A flat belt drives one of the cranks under a shaker's tray. This is the pulley on that crank's lower end. Heights are from the base plate's top.
- Speed: the motor turns a 25 mm pulley at 3,000 rpm; the crank should reach 500 rpm.
- Torque: 0.32 N m at the motor × 6 = 1.9 N m.
- Belt: 10 mm wide, 1.2 mm thick, centred at 18 mm. It must centre itself here.
- Shaft: a 16.96 mm stub pointing down, ending at 21 mm, with two M4 threads 8 mm apart and 10 mm deep in its end.
- Above: a circlip on the shaft comes down to 26 mm and the bearing housing to 27 mm.
- Below: the belt is changed by dropping it off and drawing it out over the plate, which takes 10 mm of free height.
- Sideways: the housing's legs leave a 99 mm radius.
- 400 are made a year.

A six-to-one reduction from a 25 mm pulley sets the diameter at 150 mm. At that radius the belt's pull is only 1.9 N m / 0.075 m = 25 N, so aluminium is strong enough. The belt's thickness adds 1.2 mm to both diameters, so the true ratio is 151.2 / 26.2 = 5.77: the crank reaches 500 rpm with the motor at about 2,890 rpm, and the torque is some 4% under that reckoned with six. The pulley is turned from bar, with socket and rim cut in one chucking so that the rim runs true.

The rim is 12 mm wide, 1 mm more than the belt on each side. It is crowned: flat for the middle 5 mm and 0.3 mm lower in radius at the edges, which draws the belt to the centre.

A socket 17 mm across and 3 mm deep centres the pulley on the stub, and two M4 screws from below hold it. Their 4 mm heads lie in a 5 mm recess. Nothing hangs below the rim, and the belt has 12 mm over the plate to come out. The recess also leaves a 7 mm web and a 6 mm thick rim. The top stays 2 mm below the circlip.

The model, in build123d:

```python
"""Large pulley. The rim is crowned, so that the flat belt centres itself.

z = 0 is the rim's lower face, 12 mm above the base plate's top; the socket faces up.
"""

from math import cos, radians, sin
from build123d import *

M4_CLEAR = 4.5
BORE = 17
PULLEY_D = 150
PULLEY_W = 12
PULLEY_RECESS = 5
PULLEY_SOCKET = 3
PULLEY_RIM = 6
CROWN = (0.3, 3.5)


def polar(radius, *angles):
    return [(radius * cos(radians(a)), radius * sin(radians(a))) for a in angles]


PULLEY_SCREWS = polar(4, 90, 270)


def outline(*corners):
    """A polygon; a third number at a corner is its radius."""
    with BuildSketch() as s:
        Polygon(*[c[:2] for c in corners], align=None)
        for x, y, radius in [c for c in corners if c[2:]]:
            fillet(s.vertices().sort_by_distance((x, y, 0))[0], radius)
    return s.sketch


def holes(plane, points, d, depth=8):
    with Locations(plane), Locations(*points):
        Hole(d / 2, depth)


def turned(*profile):
    """Revolves (radius, z) corners about Z."""
    revolve(Plane.XZ * outline(*profile), Axis.Z)


r, (drop, flank) = PULLEY_D / 2, CROWN
with BuildPart() as p:
    turned((0, PULLEY_RECESS), (r - PULLEY_RIM, PULLEY_RECESS), (r - PULLEY_RIM, 0), (r - drop, 0), (r, flank), (r, PULLEY_W - flank), (r - drop, PULLEY_W), (0, PULLEY_W))
    holes(Plane.XY.offset(PULLEY_W), [(0, 0)], BORE, PULLEY_SOCKET)
    holes(Plane.XY, PULLEY_SCREWS, M4_CLEAR, PULLEY_W)

result = p.part
```
